- The air passages inside a trumpet's first piston. The shell is thin tube, 16 mm inside, ground outside after brazing.
- Datum: the shell's lower end, on its axis. A plug closes the shell 56.5 mm up.
- Three passages join 11.7 mm holes in the shell, given as bearing / sideways offset / height:
  - 111° / −1.25 / 12 mm to 0° / 1.5 / 20 mm
  - 111° / −1.25 / 28 mm to 236.5° / 1.25 / 28 mm
  - 0° / 1.5 / 36 mm to 225° / 0 / 45.3 mm
- Offsets are positive towards rising bearing.
- Passages must be smooth, nearly full bore and sealed from each other at 0.2 bar.
- The shell's lower end must be closed, but vented.
- Wet with breath and oil; the piston should be light.
- 150 a year.

Three passages of nearly full bore hardly fit in a 16 mm shell. Each gets an 11.5 mm bore along a single arc between its holes, in a 14 mm outside. The centre lines of neighbouring passages come within 11.8 mm of each other, so their outsides run into each other and round bores would leave only 0.3 mm of wall. Dents 0.7 mm deep in the middle bore keep 0.9 mm. Separate tubes would need deeper dents to pass. One casting lets them share the wall, and saves fitting three tubes and a bottom by hand.

Phosphor bronze casts well, resists the moisture and brazes to the shell. The passages are trimmed to a 15.9 mm cylinder, which leaves 0.05 mm a side for braze. This opens the lower two along the side between their holes; the shell closes them there, and takes about 1.1 mm off the width of the lowest. Off the middle one it takes next to nothing halfway, but 0.9 mm beside the holes.

A 1.5 mm disc closes the lower end, with a 3 mm vent 4.5 mm off the axis. A 4 mm post on the axis joins the disc to the lowest passage; without it the disc would be a loose piece. The rest of the shell stays empty, for low mass.

Sharp inside corners remain where the passages meet, so the first castings need checking.

The lowest and the highest passage slope by about 30° at their holes. Run straight out, they would be taller than the 11.7 mm holes and leave ledges of up to 1.6 mm behind the shell. So each bore ends in an 11.7 mm ball, 7 mm out, and goes on from there along the hole's own axis.

The middle passage lies level and nearly straight, and turns by 31° sideways at both its holes. Bowed far enough to pass its neighbours without dents, it would turn by 50°. Dead straight it would turn by 27°, but leave a skin of 0.1 mm against the shell, too thin to cast.

A round passage can't follow the edge of a hole in a curved shell all the way. On the inside of each bend the shell overhangs the passage by up to about 1 mm, and at the sides the casting stands up to 0.9 mm into the hole. After brazing, the overhangs are therefore filled with braze, and the last 3 mm of all six mouths and the edges of the dents are dressed smooth with a ball burr through the holes. Only then is the shell ground. The model shows the casting before this dressing.

The model, in CadQuery:

```python
"""First liners, before their mouths are dressed. The origin lies on the shell's axis, 29 mm below the shell's lower end."""

from math import asin, cos, degrees, radians, sin
import cadquery as cq

SLEEVE_BORE = 12.75
GAP = 0.05
STROKE = 16
DRAIN_D = 3
UPPER_Z, LOWER_Z, INLET_Z = 61, 41, 50
LINK_ZS = (49, 39)  # between valves 1 and 2, and 2 and 3
KNUCKLE_R = 20  # the tightest that the tube bears
FIRST_TURN = 77.5
DOME_OUT = 8
DOME_TURN = 45
ASIDE = 1.5
CROOK_D = 13.7
CROOK_R = (UPPER_Z - LOWER_Z) / 2
BENT_HOLE, DOME_HOLE = 12.85, CROOK_D + 2 * GAP
SKEW, BENT_ASIDE = 21, 1.25  # where a bent knuckle passes the casing's wall it has turned so far, and points so far past the axis
DOME_SIDE, FIRST_SIDE = DOME_OUT * sin(radians(DOME_TURN)), KNUCKLE_R * (1 - cos(radians(FIRST_TURN)))
FIRST_LEAN = degrees(asin((FIRST_SIDE - DOME_SIDE) / (2 * CROOK_R)))
FIRST_UPPER_Z = LOWER_Z + 2 * CROOK_R * cos(radians(FIRST_LEAN))
PORTS = {  # bearing, offset, height and hole: low and high port of the open horn, low and high port of the loop
    1: ((90 + SKEW, -BENT_ASIDE, LOWER_Z, BENT_HOLE), (0, ASIDE, LINK_ZS[0], SLEEVE_BORE),
        (180 + FIRST_TURN - SKEW, BENT_ASIDE, LOWER_Z, BENT_HOLE), (180 + DOME_TURN, 0, FIRST_UPPER_Z, DOME_HOLE)),
    2: ((0, ASIDE, LINK_ZS[1], SLEEVE_BORE), (180, -ASIDE, LINK_ZS[0], SLEEVE_BORE),
        (270, 0, LOWER_Z, DOME_HOLE), (270, 0, UPPER_Z, DOME_HOLE)),
    3: ((180, -ASIDE, LINK_ZS[1], SLEEVE_BORE), (270 + SKEW, -BENT_ASIDE, INLET_Z, BENT_HOLE),
        (0, ASIDE, LOWER_Z, SLEEVE_BORE), (0, ASIDE, UPPER_Z, SLEEVE_BORE)),
}
PISTON_BORE = 16
PISTON_Z = 29
PISTON_TOP = 87
PLUG_D = PISTON_BORE - 2 * GAP
PLUG_H = 1.5
WINDWAY_D, LINER_D, MOUTH_OUT, RUN_OUT, LINER_POST_D, VENT_OUT = 11.5, 14, 7, 8, 4, 4.5
BORE = 11.7  # holes in the shell
BORE_RUN_OUT = 0.5  # a bore ends inside the ball at its mouth
WINDWAY_WALL = 0.9  # least wall between neighbouring bores
KNEES = {  # each windway is an arc through this point
    1: ((1, 3.5, 44), (-2.3, 0.25, 57), (-0.5, -0.5, 70.5)),
    2: ((-3, 2, 46), (2, -5, 56), (-2.5, 1, 68.5)),
    3: ((-0.5, -2, 44.5), (-2, 3, 57), (0, -0.5, 71)),
}
LINER_TOP = PISTON_TOP - PLUG_H - GAP


def polar(r, bearing, z=0):
    return cq.Vector(r * cos(radians(bearing)), r * sin(radians(bearing)), z)


def rod(d, z, h):
    return cq.Workplane("XY", origin=(0, 0, z)).circle(d / 2).extrude(h)


def piped(path, d):
    start = cq.Plane(path.startPoint(), normal=path.tangentAt(0))
    return cq.Workplane(start).circle(d / 2).sweep(path, transition="transformed")


def port(bearing, offset, z):
    """A port's z axis points out of the casing."""
    return cq.Plane(polar(offset, bearing + 90, z), normal=polar(1, bearing))


def mouths(valve):
    """The ends of each windway. The lowest serves at rest; the other two lead into the loop and out of it."""
    low, high, loop_low, loop_high = (port(*p[:3]).toWorldCoords((0, 0, MOUTH_OUT)) for p in PORTS[valve])
    up = cq.Vector(0, 0, STROKE)
    return (low, high), (up + low, up + loop_low), (up + high, up + loop_high)


def ball_ended(centre, bearing):
    """A hole's round, from a ball about the mouth's centre outward."""
    r = BORE / 2
    side = cq.Plane(centre, xDir=(0, 0, 1), normal=polar(1, bearing + 90))
    return (
        cq.Workplane(side)
        .moveTo(0, -r)
        .threePointArc((r * sin(radians(45)), -r * cos(radians(45))), (r, 0))
        .lineTo(r, r)
        .lineTo(0, r)
        .close()
        .revolve(360, (0, 0, 0), (0, 1, 0))
    )


def windways(valve, run_out=RUN_OUT):
    lines = []
    for knee, (a, b) in zip(KNEES[valve], mouths(valve)):
        arc = cq.Edge.makeThreePointArc(a, cq.Vector(*knee), b)
        lines.append(cq.Wire.assembleEdges([
            cq.Edge.makeLine(a - arc.tangentAt(0) * run_out, a),
            arc,
            cq.Edge.makeLine(b, b + arc.tangentAt(1) * run_out),
        ]))
    return lines


valve = 1
rest, loop_in, loop_out = windways(valve)

liners = (
    piped(rest, LINER_D)
    .union(piped(loop_in, LINER_D))
    .union(piped(loop_out, LINER_D))
    .intersect(rod(PLUG_D, PISTON_Z, LINER_TOP - PISTON_Z))
    .union(rod(PLUG_D, PISTON_Z, PLUG_H))
    .union(rod(LINER_POST_D, PISTON_Z, LOWER_Z - PISTON_Z))
)
low, high, loop_low, loop_high = (p[0] for p in PORTS[valve])
bearings = (low, high), (low, loop_low), (high, loop_high)
bores = []
for line, ends, ways in zip(windways(valve, BORE_RUN_OUT), mouths(valve), bearings):
    bore = piped(line, WINDWAY_D)
    for centre, bearing in zip(ends, ways):
        bore = bore.union(ball_ended(centre, bearing))
    bores.append(bore)

# The middle bore is dented where its neighbours pass
for line in (rest, loop_out):
    bores[1] = bores[1].cut(piped(line, BORE + 2 * WINDWAY_WALL))

for bore in bores:
    liners = liners.cut(bore)

result = liners.cut(rod(DRAIN_D, PISTON_Z, PLUG_H).translate((VENT_OUT, 0, 0)))
```
